- Holds a drone propeller's shaft down in its lower bearing, from below.
- Datum: the bearing's lower face, on the shaft's axis.
- Shaft: 17 mm, ends level with the datum, chamfered to 16 mm; M6 thread in its end, 15 mm deep.
- Bearing's inner ring: 17 mm bore, 22.8 mm outside. It turns with the shaft. The seal and outer ring beyond it must not be touched.
- Room below: a 35 mm bore, 8 mm deep, fastener included.
- Load: 430 N of thrust and 150 N of spring preload, both pulling the shaft up. No torque.
- Outdoors, wet; 3,800 rpm.
- 480 a year.

All of the thrust passes through this ring, yet it can be a plain washer. It is turned from stainless 303, which cuts cleanly and does not rust beside the bearing.

The outside is 22 mm, 0.4 mm inside the edge of the bearing's inner ring, so it bears on that ring and nothing else. The hole is 6.6 mm for one M6 screw, which clamps it flat against the shaft's end.

The bearing presses the rim down, and only the screw's head, 10.5 mm across, holds the ring up. So 580 N act about 4.4 mm outside the head's edge: 580 × 4.4 / (π × 10.5) = 77 N mm per mm. At 3 mm thickness that is 52 MPa, about a quarter of what the steel bears, and 5 mm are left for the screw's head.

The seat is faced in the same set-up as the bore, then the ring is parted off. Its outer edges are broken by 0.3 mm at the seat and 0.5 mm below.

CAD program (CadQuery, mm):

```python
"""Retainer. z = 0 is its underside; the seat, at z = 3, lies on the bearing's lower face."""

import cadquery as cq

CLEAR = {3: 3.4, 4: 4.5, 5: 5.5, 6: 6.6, 8: 9}
LEAD_IN = 0.5
HEAD_D = 22
RETAINER_T = 3

result = (
    cq.Workplane("XY")
    .circle(HEAD_D / 2)
    .extrude(RETAINER_T)
    .faces("<Z")
    .edges()
    .chamfer(LEAD_IN)
    .faces(">Z")
    .edges()
    .chamfer(0.3)
    .faces(">Z")
    .workplane(origin=(0, 0, RETAINER_T))
    .hole(CLEAR[6])
)
```
